An upright air cylinder raises the filling station of a crate feeding machine by pushing on this part with up to 754 N. The station's carriage has a level cross tube, 30 mm square with a 2 mm wall, and the part is welded on top of it. The cylinder's axis lies 22 mm ahead of the tube's front face. There a coupling 26 mm across, its 20 mm top face level with the tube's top, is held by one M8 screw from above, and it floats sideways to take up misalignment. The lift works every time a crate is changed. With 18 machines a year and two stations each, 36 are wanted.

The load sits 22 mm off its support, so the section over the tube's front edge decides: 754 × 0.022 = 16.6 N m.

I cut the part from 6 mm S235 plate and make it 70 mm wide there, which gives about 40 MPa, low enough for a load that repeats with every crate. The same 70 x 30 mm root covers the full width of the tube and spreads the force along its thin wall through a long weld.

From the tube it tapers to 32 mm at its tip, still wider than the coupling, and ends 16 mm beyond the axis. The hole is a plain 9 mm, since the coupling has the thread and the float.

The part in build123d (millimetres):

```python
"""Lift tab."""

from build123d import *

LENGTH = 2100
THICK = 6
TAPPED = 8
M8_FREE = 9
BLOCK_H = 30
COLUMN_T = 15
SEAT_DEPTH = 3
SEAT_X = TAPPED + COLUMN_T - SEAT_DEPTH
BACK_X = SEAT_X + BLOCK_H
BACK_T = 8
LIFT_X = 110
LIGHT_TUBE = 30
Z = Vector(0, 0, 1)
UP = (Align.CENTER, Align.CENTER, Align.MIN)


def outline(points, radius=0):
    """A polygon; a point's third number is its own corner radius."""
    with BuildSketch() as sketch:
        Polygon(*[p[:2] for p in points], align=None)
        for p in points:
            if r := p[2] if len(p) > 2 else radius:
                fillet(sketch.vertices().sort_by_distance((*p[:2], 0))[0], r)
    face = sketch.face()
    return face if face.normal_at().Z > 0 else -face


def holes(d, points, way=Z, depth=None):
    """Holes at these points: through all, or so deep from the point along the way."""
    with Locations(*[Plane(Vector(*p), z_dir=way).location for p in points]):
        if depth:
            Cylinder(d / 2, depth, align=UP, mode=Mode.SUBTRACT)
        else:
            Cylinder(d / 2, 2 * LENGTH, mode=Mode.SUBTRACT)


root = BACK_X + BACK_T - LIFT_X
with BuildPart() as tab:
    extrude(outline([(root, -35), (root + LIGHT_TUBE, -35), (16, -16), (16, 16), (root + LIGHT_TUBE, 35), (root, 35)], 4), THICK / 2, both=True)
    holes(M8_FREE, [(0, 0)])

result = tab.part
```
